A robot picks up soft inflated rings with two bent strip hoops. On one of them the outer leg is a separate straight piece, so it can be replaced when it gets bent. Please design that leg.

Measure from where the hoop's last curve ends. The hoop's strip, 3 mm thick and 20 mm wide, runs on straight for 36 mm and has two M4 bolt holes, at 11 and 27 mm. Your piece lies against it and should end at 165 mm, level with the other hoop's leg.

A ring weighs 0.7 kg. Allow 20 N across the tip for bumps. It scrapes over carpet and rubs on thin inflated vinyl, so nothing sharp. One a year, plus whatever spares the team wants to cut.

Spares should be quick to make, so this is a flat strip with two holes, laser-cut from 3 mm 6061 and needing no bending.

It is 20 mm wide, like the hoop, so the joint has no step at the sides for the ring to catch on. It starts 2 mm beyond the end of the curve, which keeps it off the bend, and runs to 165 mm. The overlap is 34 mm, with both bolts through it in 4.5 mm holes.

Bending is worst at the outer bolt: 20 N x 138 mm = 2.8 N·m. Across the hole 15.5 mm of width remains, so the stress is about 120 MPa, under half of yield. The tip gives about 6 mm and springs back. All four corners of the outline have a 4 mm radius to spare the vinyl. That alone would leave the edges along both faces square, with the laser's burr on them, too sharp for the rings. So every outside edge is rounded to 0.5 mm as well. The laser can't cut that radius: before the leg is fitted, file and sand the edges to at least 0.5 mm, on the spares too.

CAD program (OpenSCAD, mm):

```openscad
// Hoop finger.

$fn = 96;

CLEAR_4 = 4.5;  // clearance hole
STRIP = 3;
STRIP_WIDTH = 20;
FREE_LEG = 165;
SPLICE_HOLES = [11, 27];
SOFT_EDGE = 0.5;  // least radius, filed and sanded after the laser, to spare the rings

START = 2;
CORNER = 4;
eps = 0.01;

// Disc on z = 0 with both rims rounded.
module soft_disc(r, thickness, edge) {
    rotate_extrude()
        hull() {
            square([r - edge, thickness]);
            for (z = [edge, thickness - edge])
                translate([r - edge, z])
                    circle(edge);
        }
}

// Flat piece on z = 0 with round corners and soft outer edges.
module soft_plate(x0, x1, y0, y1, thickness, corner, edge) {
    hull()
        for (x = [x0 + corner, x1 - corner], y = [y0 + corner, y1 - corner])
            translate([x, y, 0])
                soft_disc(corner, thickness, edge);
}

module hoop_finger() {
    difference() {
        soft_plate(START, FREE_LEG, -STRIP_WIDTH / 2, STRIP_WIDTH / 2, STRIP, CORNER, SOFT_EDGE);
        for (x = SPLICE_HOLES)
            translate([x, 0, -eps])
                cylinder(d = CLEAR_4, h = STRIP + 2 * eps);
    }
}

hoop_finger();
```
